Each wheel of a skid-steered weeding robot needs a hub between its axle and a bought rim. Plant stems wrap round anything that turns near the soil, and must not reach the bearing seal. Distances run outward from the axle's shoulder.

- Axle: 25 mm for 32 mm, then an M16 thread with a nut and a 40 mm washer. Shoulder 32 mm across; key 8 x 7 x 22 mm.
- Bearing housing: stands still, 62 mm across, and ends at -2; the seal is in its end.
- Rim: inner face at 16; centre hole 45.4 mm; four 11 mm holes on a 101.6 mm circle. Inboard of that face its well is 134 mm across inside.
- Torque: 100 N·m, either way, if one wheel has all the grip.
- Mud and water; 200 a year.

One turned piece can centre the wheel, drive it and shield the seal. I make it from 7075-T6. At 100 N·m the key pushes with 8 kN; on 14 x 3 mm of keyway wall that is 190 MPa. 6061 would carry it with a thin margin under reversing loads, while 7075 yields only near 500 MPa.

The hub's bore is 34 mm long, 2 mm more than the axle's seat, so the nut clamps the hub and not the axle's step. A 120 mm flange, 10 mm thick, has four M10 threads for screws put in from behind as studs. A 45 mm boss centres the rim.

Inboard, a cup with a 66 mm bore reaches 12 mm back and overlaps the housing by 10 mm with a 2 mm gap. Stems wind onto the cup instead of into the seal.

Bore and seating face are turned in one holding, so the hub sits square on the shoulder.

CAD program (build123d, mm):

```python
"""Wheel hub. Its cup overhangs the bearing housing, so that stems can't wind into the seal.
z runs outward; the axle's shoulder is at z = 62."""

from math import cos, radians, sin
from build123d import *

TRACK = 460
WHEEL_PCD = 101.6
TUB_Y = 152
AXLE_D = 25
HUB_Z = (62, 96)
HUB_D = 120
HUB_BOSS = 45
HUB_T = 10
CUP = (66, 72, 12)
KEY = (8, 7, 22)


def polar(radius, angle):
    return radius * cos(radians(angle)), radius * sin(radians(angle))


def circle_of(diameter, count, start=45):
    return [polar(diameter / 2, start + 360 * k / count) for k in range(count)]


def outline(points, plane=Plane.XY):
    """A sketch through points (u, v); a third number rounds that corner, a negative one chamfers it."""
    with BuildSketch(plane) as sketch:
        turn = sum(a[0] * b[1] - b[0] * a[1] for a, b in zip(points, [*points[1:], points[0]]))
        Polygon(*[p[:2] for p in (points if turn > 0 else points[::-1])], align=None)
        for u, v, size in (p for p in points if len(p) == 3):
            corner = sketch.vertices().sort_by_distance((u, v, 0))[0]
            if size > 0:
                fillet(corner, size)
            else:
                chamfer(corner, -size)
    return sketch.sketch


def turn(profile, mode=Mode.ADD):
    """Revolves a half section of (diameter, z) points about z."""
    revolve(outline([(p[0] / 2, *p[1:]) for p in profile], Plane.XZ), Axis.Z, mode=mode)


def holes(places, diameter, plane=Plane.XY, depth=8):
    with Locations(plane), Locations(*places):
        Hole(diameter / 2, depth)


def key_depth(key):
    return {8: 4, 5: 3}[key[0]]


def keyway_top(diameter, key):
    return diameter / 2 + key[1] - key_depth(key) + 0.3


def keyway(diameter, key):
    Box(key[0], keyway_top(diameter, key), 400, align=(Align.CENTER, Align.MIN, Align.CENTER), mode=Mode.SUBTRACT)


WHEEL_Z = TRACK / 2 - TUB_Y
HUB_PROFILE = [(AXLE_D, HUB_Z[0], -0.5), (CUP[0], HUB_Z[0]), (CUP[0], HUB_Z[0] - CUP[2], -0.5), (CUP[1], HUB_Z[0] - CUP[2], -0.5), (CUP[1], WHEEL_Z - HUB_T), (HUB_D, WHEEL_Z - HUB_T, -0.5), (HUB_D, WHEEL_Z, -0.5),
               (HUB_BOSS, WHEEL_Z), (HUB_BOSS, HUB_Z[1], -1), (AXLE_D, HUB_Z[1], -0.5)]

with BuildPart() as hub:
    turn(HUB_PROFILE)
    keyway(AXLE_D, KEY)
    holes(circle_of(WHEEL_PCD, 4), 10, Plane.XY.offset(WHEEL_Z), HUB_T + 1)

result = hub.part
```
